Design the arm that carries the left front motor of a 246 g folding drone. Datum: hinge axis at the arm's underside, x toward the motor, y toward the folding side, z up; mm.
- It swings 110° with a 2.5 steel pin and must not tip on it. The pin's 5.4 collar lies under the arm, z -0.4 to 0.1. A spring (5.7 outside, 4.3 inside, 4.4 long, from z = 1) and a 5.8 cam with keys 7.6 x 1.5 load from above.
- Shell slot: z -0.4 to 6.6, radius 5.3 round the pin. Stops meet the arm at y = -5 (open) and 1.8 (folded).
- Motor at (74, -7.2): foot 15.6 across, seat z = 4.2, three M1.6x4 screws from below on a 12 circle. An 18 bell turns above z = 6.6.
- A hollow leg under the pod's outer edge takes one screw and a 2.2 wide antenna strip.
- Three motor leads and a coaxial lead stay hidden.
- Loads: 1.35 N thrust; 8 N landing, 83 out.
- 50,000 a year.

A long, thin arm needs stiffness first, so I mould it in 30% glass-filled PA6, round the knurled pin.

The stops set the bar's width at 6.8 mm; it is 6.2 mm high. It is a channel open at the top, with a 1 mm floor and 1.2 mm sides, so the leads lie in from above and a ledge takes a cover.

At the root a 4.1 mm hub grips the pin up to z = 4.4, inside the spring. A groove round the root leads the wires into the channel as the arm swings; it needs one slide. Where its window weakens the bar, landing gives 8 N x 75 mm = 0.6 N·m, or about 38 MPa. The pocket's floor round the hub is the weaker place. With its top at z = 1, where the brief's spring starts, it would be only 0.9 mm thick over the pin's collar, and landing's 8 N x 83 mm = 0.66 N·m would bend it to about 150 MPa, while moist PA6-GF30 breaks at about 110 MPa. So its top lies at z = 1.6: the 1.5 mm over the collar brings the stress down to about 55 MPa, and a drop test must prove it.

This floor needs a shorter spring than the brief's, which I ask of the spring's designer: the same wire, turns and force, but 3.8 mm long when fitted and 6.05 mm when free. The cam's lift of 0.7 mm presses it to 3.1 mm, still clear of its solid length of 2.8 mm. The other three arms share the spring, so I ask the same floor of them.

The pod is 18 mm across, like the bell. Its screw bosses leave 2.4 mm under each head, so 1.6 mm of thread enters the motor. A small window passes the antenna strip into the leg.

The model, in CadQuery:

```python
"""Front arm left."""

from math import asin, cos, degrees, radians, sin, sqrt, tan
import cadquery as cq

DRAFT, SHUT_OFF = 0.6, 3  # degrees: walls, and edges along which a mould's halves shut on each other
CLEAR_D = 1.6
ARM_W, ARM_H, ARM_WALL, ARM_EDGE, ROOT_R, POD_R = 6.8, 6.2, 1, 0.5, 5, 9
NECK_R = 7  # between bar and pod
FRONT_LENGTH = 74
FRONT_BAR = -1.6
FRONT_POD = -7.2
HINGE_GAP = 0.4
PIN_D = 2.5
PIN_Z = (-2, 10.2)
PIN_LEAD = 0.3
COLLAR_D = 5.4
COLLAR_T = 0.5
HUB_D = 4.1
HUB_TOP = 4.4
POCKET_D = 6.2
GROOVE_Z, GROOVE_R = (1.6, 4.2), 3.95  # way for the leads round the root
CAM_T = 1
CAM_LIFT = 0.7
LUG_W = 1.5
LUG_R = 3.8
SPRING_Z = 1.6  # top of the pocket's floor, which is 1.5 thick over the pin's collar to bear a landing
SPRING_FITTED = 3.8
CAM_Z = SPRING_Z + SPRING_FITTED + CAM_T
LID_T = 0.9
LID_START = 5.6
LID_W = 5
CHANNEL_W = 4.3
LEG_TOP, LEG_SCREW = 3.2, 6.3
LEG = (12.3, 8.8, 1.6)  # reach along the arm, width, corner
MOTOR_SEAT = 4.2
MOTOR_HEAD = 1.8
MOTOR_CIRCLE = 6
MOTOR_WELL_D, MOTOR_BOSS_D = 3.8, 5.4  # counterbore for an ISO 7045 M1.6 head, and its boss


def prism(x0, x1, y0, y1, z0, z1, draft=DRAFT, inset=0, plane="XY"):
    """A rectangle at z0, carried up or down to z1; it widens on the way by draft."""
    width, depth = x1 - x0 - 2 * inset, y1 - y0 - 2 * inset
    growth = 2 * abs(z1 - z0) * tan(radians(draft))
    return (
        cq.Workplane(plane)
        .workplane(offset=z0)
        .center((x0 + x1) / 2, (y0 + y1) / 2)
        .rect(width, depth)
        .workplane(offset=z1 - z0)
        .rect(width + growth, depth + growth)
        .loft(ruled=True)
    )


def post(x, y, d, z0, z1, draft=DRAFT):
    """A round boss or core of diameter d at z0, widening toward z1 by draft."""
    high, place, way = abs(z1 - z0), cq.Vector(x, y, z0), cq.Vector(0, 0, 1 if z1 > z0 else -1)
    if draft:
        solid = cq.Solid.makeCone(d / 2, d / 2 + high * tan(radians(draft)), high, place, way)
    else:
        solid = cq.Solid.makeCylinder(d / 2, high, place, way)
    return cq.Workplane(obj=solid)


def polar(r, angle, about=(0, 0)):
    return about[0] + r * cos(radians(angle)), about[1] + r * sin(radians(angle))


def plan(z, inset=0):
    """Outline of root, bar and pod at height z, drawn in by inset."""
    left, right = FRONT_BAR + ARM_W / 2 - inset, FRONT_BAR - ARM_W / 2 + inset
    root, pod, neck = ROOT_R - inset, POD_R - inset, NECK_R + inset
    neck_y = right - neck
    angle = degrees(asin((FRONT_POD - neck_y) / (pod + neck)))
    about = (FRONT_LENGTH - (pod + neck) * cos(radians(angle)), neck_y)
    start = (sqrt(root**2 - left**2), left)
    return (
        cq.Workplane("XY", origin=(0, 0, z))
        .moveTo(*start)
        .lineTo(FRONT_LENGTH, left)
        .threePointArc((FRONT_LENGTH + pod, FRONT_POD), polar(neck, angle, about))
        .threePointArc(polar(neck, (angle + 90) / 2, about), (about[0], right))
        .lineTo(0, right)
        .threePointArc((-root, 0), start)
        .close()
        .val()
    )


def roof_section(end, width, corner, z):
    """A rounded rectangle across the leg, from inside the pod to end."""
    start = 5.5
    return (
        cq.Sketch()
        .rect(end - start, width)
        .vertices()
        .fillet(corner)
        .moved(cq.Location((FRONT_LENGTH + (start + end) / 2, FRONT_POD, z)))
    )


def lead_groove():
    """Groove round the root and the window from it into the channel."""
    start = FRONT_BAR + ARM_W / 2 - ARM_WALL - 0.6
    return (
        prism(-8, 8.5, *GROOVE_Z, -start, -12, 1, plane="XZ")
        .cut(post(0, 0, 2 * GROOVE_R, 0, ARM_H, 0))
        .cut(prism(-9, 4.6, -9, 1.7, 0, ARM_H, 0))
    )


def arm_rooms():
    """Lead channel, motor cup and spring pocket."""
    half, start, end, top = CHANNEL_W / 2, LID_START - 0.3, FRONT_LENGTH - 2, ARM_H + 1
    channel = prism(start, end, FRONT_BAR - half, FRONT_BAR + half, ARM_WALL, top)
    cup = post(FRONT_LENGTH, FRONT_POD, 2 * (POD_R - ARM_WALL) - 0.1, ARM_WALL, top)
    return [
        channel.faces("<Z").edges().fillet(ARM_WALL / 2),
        prism(start, end, FRONT_BAR - LID_W / 2, FRONT_BAR + LID_W / 2, ARM_H - LID_T, top),
        cup.faces("<Z").edges().fillet(ARM_WALL / 2),
        post(0, 0, POCKET_D, SPRING_Z, top, 0.5),
        prism(-LUG_R, LUG_R, -LUG_W / 2, LUG_W / 2, CAM_Z - CAM_T - CAM_LIFT, top, 0.5, -0.06),
    ]


def antenna_window():
    return prism(FRONT_LENGTH + 7, FRONT_LENGTH + POD_R + 0.5, FRONT_POD + 1.5, FRONT_POD + 2.9, LEG_TOP - 0.1, -1, SHUT_OFF)


def pin():
    (low, high), r = PIN_Z, PIN_D / 2
    collar = [(r, -HINGE_GAP), (COLLAR_D / 2, -HINGE_GAP), (COLLAR_D / 2, COLLAR_T - HINGE_GAP), (r, COLLAR_T - HINGE_GAP)]
    profile = [(0, low), (r - PIN_LEAD * 0.6, low), (r, low + PIN_LEAD), *collar, (r, high - PIN_LEAD), (r - PIN_LEAD * 0.6, high), (0, high)]
    return cq.Workplane("XZ").polyline(profile).close().revolve(360, (0, 0, 0), (0, 1, 0))


def arm():
    body = cq.Solid.makeLoft([plan(ARM_H), plan(0, ARM_H * tan(radians(DRAFT)))], True)
    part = cq.Workplane(obj=body).faces("<Z").edges().fillet(ARM_EDGE)

    # roof of the leg
    outer, width, corner = LEG
    roof = (
        cq.Workplane("XY")
        .placeSketch(
            roof_section(outer, width, corner, LEG_TOP),
            roof_section(outer - 0.4, width - 0.2, corner, LEG_TOP + 0.9),
            roof_section(POD_R - 0.3, width - 1.2, 1, LEG_TOP + 2.3),
        )
        .loft(ruled=True)
    )
    part = part.union(roof)

    for room in [*arm_rooms(), lead_groove()]:
        part = part.cut(room)
    part = part.union(post(0, 0, HUB_D, HUB_TOP, SPRING_Z - 0.1, 0.5))  # the hub round the pin, inside the spring
    part = part.cut(pin())

    for k in range(3):
        x, y = polar(MOTOR_CIRCLE, 180 + k * 120, (FRONT_LENGTH, FRONT_POD))
        part = (
            part.union(post(x, y, MOTOR_BOSS_D, MOTOR_SEAT, 0.5))
            .cut(post(x, y, MOTOR_WELL_D, MOTOR_HEAD, -0.1))
            .cut(post(x, y, 1.8, 1, MOTOR_SEAT + 1, 0))
        )

    # leg screw and antenna lead
    return part.cut(post(FRONT_LENGTH + LEG_SCREW, FRONT_POD, CLEAR_D, -1, 1.5, 0)).cut(antenna_window())


result = arm()
```
